Design the scrubbing surface for a pool robot's roller, as a piece that the owner replaces by hand.

- It goes on a drum 60 mm across and 190 mm long, which turns at 40 rpm and gives about 2.8 N m, and up to 5.5 N m if it jams.
- The drum has one groove along its whole length. The mouth is 5.8 mm wide; below a radius of 27.2 mm the groove widens to 9.4 mm, and its floor is at 24.2 mm.
- The floor of the pool lies 49.4 mm from the drum's axis. The surface should press on it lightly and follow uneven tiles.
- Free room round the axis: 55 mm radius, 190 mm length.
- It must not slip on the drum, and no tool may be needed.
- Chlorinated water, sun and grit. 20,000 a year, plus spares.

Tool-free replacement suggests an open sleeve rather than a closed one. The mat wraps round the drum, and its two edges end in hems with toes that hook under the groove's ledges. It is moulded to a 29.3 mm inner radius for the drum's 30 mm, so its own tension keeps the hems hooked and the mat from slipping. If the blades jam, the drum's 5.5 N m pull with 184 N at its surface; the hem on the pulled side takes that against the groove's wall, at 0.47 N/mm² over its 2.2 x 180 mm, which is little for EPDM. So the hem won't tear, but that doesn't show that its soft 1.6 mm toe stays under the ledge: on a first moulding, hold the row of blades next to the seam, turn the drum with 5.5 N m both ways, and see that the hems stay hooked.

Eighteen rows of blades, 2 mm thick, reach a radius of 49.3 mm as moulded. Stretching the mat moves them out by about 0.6 mm, so they press roughly 0.5 mm into the floor.

Slits divide the rows by turns into seven and four tabs, so each tab follows its own tile and the gaps of one row are covered by the next. A 3 mm hole through the mat ends each slit.

EPDM withstands chlorine and sun. The mat is moulded in one piece, 180 mm long, round a mandrel whose fin forms the seam.

The part in FreeCAD (millimetres):

```python
"""Brush mat."""

import FreeCAD as App
import Part
from FreeCAD import Vector

BRUSH_LENGTH, BRUSH_R, MAT_R, BLADE, BLADE_ROWS = 180, 49.3, 32.5, 2, 18
TAB_PITCH, SLIT_ROOT, SLIT_TIP, SLIT_HOLE = 26.7, 4, 7.5, 3
DRUM_R = 30
MAT_STRETCH = 0.7
HEM_GAP, HEM_T, HEM_TOE, HEM_R = 1.4, 2.2, 1.6, (24.5, 27.1)


def prism(points, way):
    """The closed outline through the points, drawn along the way."""
    return Part.Face(Part.makePolygon(points + points[:1])).extrude(way)


def around(solid, count, start=0):
    return [solid.rotated(Vector(0, 0, 0), Vector(0, 0, 1), start + 360 * k / count) for k in range(count)]


def row(count, pitch):
    return [pitch * (k - (count - 1) / 2) for k in range(count)]


def make_brush_mat():
    """It is wrapped round the drum, and its two hems hook into the groove; its rows of blades are slit by turns into seven tabs and four.
    The stretch pushes the blades 0.6 out, into the floor; they are drawn as moulded"""
    half, inner = BRUSH_LENGTH / 2, DRUM_R - MAT_STRETCH
    rows, holes = [], []
    for turn, slits in ((180 / BLADE_ROWS, row(6, TAB_PITCH)), (540 / BLADE_ROWS, row(3, 2 * TAB_PITCH))):
        comb = [p for s in slits for p in ((BRUSH_R, s - SLIT_TIP / 2), (MAT_R + 1, s - SLIT_ROOT / 2), (MAT_R + 1, s + SLIT_ROOT / 2), (BRUSH_R, s + SLIT_TIP / 2))]
        outline = [(MAT_R - 1, half), (MAT_R - 1, -half), (BRUSH_R, -half), *comb, (BRUSH_R, half)]
        blade = prism([Vector(x, -BLADE / 2, z) for x, z in outline], Vector(0, BLADE, 0))
        rows += around(blade, BLADE_ROWS // 2, turn)
        for s in slits:
            hole = Part.makeCylinder(SLIT_HOLE / 2, MAT_R + 2 - (inner - 1), Vector(inner - 1, 0, s), Vector(1, 0, 0))
            holes += around(hole, BLADE_ROWS // 2, turn)
    (foot, ledge), edge = HEM_R, HEM_GAP / 2 + HEM_T

    bottom = Vector(0, 0, -half)
    mat = Part.makeCylinder(MAT_R, BRUSH_LENGTH, bottom).cut(Part.makeCylinder(inner, BRUSH_LENGTH, bottom))
    hems = [(foot, -edge), (ledge - 0.8, -edge - HEM_TOE), (ledge, -edge - HEM_TOE), (ledge, -edge), (DRUM_R, -edge),
            (DRUM_R, edge), (ledge, edge), (ledge, edge + HEM_TOE), (ledge - 0.8, edge + HEM_TOE), (foot, edge)]  # hems
    mat = mat.fuse(prism([Vector(x, y, -half) for x, y in hems], Vector(0, 0, BRUSH_LENGTH)))
    mat = mat.cut(Part.makeBox(BRUSH_R, HEM_GAP, BRUSH_LENGTH, Vector(0, -HEM_GAP / 2, -half))).removeSplitter()
    mat = mat.multiFuse(rows).removeSplitter()
    return mat.cut(holes).removeSplitter()


result = make_brush_mat()
Part.show(result)
```
